- Lower end of a round filter cartridge in a vacuum cleaner's dust bin. It joins the cartridge to the bin's air outlet.
- Datum: bin floor z = 0, outlet axis; mm.
- Outlet: a rigid spigot, 29.0 across at the floor and 28.9 near its top at z = 5. Its top edge is chamfered, its root rounded by 0.5.
- Filter medium: a pleated ring, 32.2 inside, in a mesh sleeve 41.2 outside; its end is to be glued in and sealed.
- Air goes from outside the pleats to the inside and down the spigot, at about 500 Pa of suction. No dust may pass the joint.
- The owner pushes the cartridge on and pulls it off by hand. It must stay put when the bin is tipped out and tapped.
- 60,000 a year, plus spares.

Seal and grip can come from the same stretch, so the foot is pressed in nitrile rubber and needs no clip or separate ring.

Its bore is 28.2 mm on a 29 mm spigot, a stretch of about 3 %. This closes the joint all round and should hold the light cartridge when the bin is tipped; the pull-off force is to be tested. The bore's mouth has a 0.6 mm chamfer, which guides it on and clears the 0.5 mm round at the spigot's root.

Two low walls form a trough for the medium. The inner is 31.4 mm outside, the outer 41.6 mm inside, so pleats and sleeve drop in with a little room for glue. The walls are 4 mm high from the underside, the inner about 1.6 mm thick and the outer about 1.2 mm, on a 1.5 mm floor. The outside is 44 mm.

The mould parts at the outer face, so no flash lies in the sealing bore.

The part in FreeCAD (millimetres):

```python
"""Filter foot."""

import math
import FreeCAD as App
import Part
from FreeCAD import Vector

DRAFT = 1
FILTER_D, FILTER_SPIGOT_D, FILTER_END_T, FILTER_RIM_H, FILTER_WALL = 44, 29, 1.5, 4, 1.2
FILTER_STRETCH = 0.8  # the rubber foot seals on the bin's spigot, and holds there with about 10 N


def tan(degrees):
    return math.tan(math.radians(degrees))


def post(d, z0, z1, draft=0):
    """A round post, d across at z0, that narrows toward z1."""
    height = abs(z1 - z0)
    base = Vector(0, 0, z0)
    way = Vector(0, 0, 1 if z1 > z0 else -1)
    if draft:
        return Part.makeCone(d / 2, d / 2 - height * tan(draft), height, base, way)
    return Part.makeCylinder(d / 2, height, base, way)


def bore(shape, d, z0, z1, draft=0):
    return shape.cut(post(d, z0, z1, draft))


def lead_in(shape, d, mouth, way, size):
    """Chamfers the mouth of a hole that runs up (way 1) or down (way -1) from there."""
    return bore(shape, d + 2 * size, mouth, mouth + way * (size + 0.05), 45)


def filter_end():
    end = post(FILTER_D, 0, FILTER_RIM_H, DRAFT)
    return bore(end, FILTER_D - 2 * FILTER_WALL, FILTER_RIM_H, FILTER_END_T, DRAFT)


foot = filter_end()
foot = foot.fuse(post(FILTER_SPIGOT_D + 2 * FILTER_WALL, FILTER_END_T, FILTER_RIM_H, DRAFT))
foot = bore(foot, FILTER_SPIGOT_D - FILTER_STRETCH, 0, FILTER_RIM_H)
foot = lead_in(foot, FILTER_SPIGOT_D - FILTER_STRETCH, 0, 1, size=0.6)

result = foot.removeSplitter()
Part.show(result)
```
